A mower's road wheel runs on two 20 × 47 × 14 mm ball bearings, and this piece sets their inner rings apart so that tightening the axle doesn't load the balls. The bearings' outer rings rest on hub shoulders 100 mm apart, with a 44 mm bore between them. The inner rings are 28.6 mm across outside; the outer rings start at 29.2 mm. A 19.98 mm axle, whose tip is chamfered to 17.6 mm, is pushed through last, with nobody able to see or reach inside. An M20 × 1.5 thin nut clamps the stack. The yearly need is 2,400.

The spacer must match the hub's shoulders, so it is 100 mm long, turned from S235 and zinc plated. Its 27 mm outside diameter keeps it on the inner rings and clear of the outer ones. The 21 mm bore passes the axle freely.

Lying loose in a 44 mm bore, a plain tube would drop 8.5 mm and block the axle. An 8 mm wide land at mid-length, 42.5 mm across, limits the drop to 0.75 mm. The axle's chamfered tip, 8.8 mm in radius, then still enters the 10.5 mm radius bore and lifts the spacer into line.

The ends have 0.5 mm chamfers outside, which leave a face of about 185 mm². The inner ring's own 1 mm corner starts its face at 22 mm, so only about 150 mm² of that bears. A 20 kN clamp load gives 133 MPa there; S235 yields at 235 MPa, or about 35 kN. An M20 × 1.5 nut can pull well beyond that and crush the ends, which would load the balls. So the axle nut must be tightened with a torque wrench to 80 N m, which gives about 20 kN (0.2 × 20 kN × 20 mm).

CAD program (build123d, mm):

```python
"""Hub spacer."""

from build123d import *

PILOT_PLAY = 1.5
BEARING_W = 14
HUB_BORE = 44
HUB_L = 134
HUB_MOUTH = 3
SPACER_D = 27
SPACER_BORE = 21
LAND_W = 8
LAND_D = HUB_BORE - PILOT_PLAY
HUB_SPACER_L = HUB_L - 2 * (HUB_MOUTH + BEARING_W)


def make_spacer(length):
    with BuildPart() as spacer:
        Cylinder(SPACER_D / 2, length, align=(Align.CENTER, Align.CENTER, Align.MIN))
        chamfer(spacer.edges().filter_by(GeomType.CIRCLE), 0.5)
        Hole(SPACER_BORE / 2)
    return spacer.part


with BuildPart() as spacer:
    add(make_spacer(HUB_SPACER_L))
    with Locations((0, 0, HUB_SPACER_L / 2)):
        Cylinder(LAND_D / 2, LAND_W)
    chamfer(spacer.edges().filter_by(GeomType.CIRCLE).group_by(SortBy.RADIUS)[-1], 0.5)
    Hole(SPACER_BORE / 2)

result = spacer.part
```
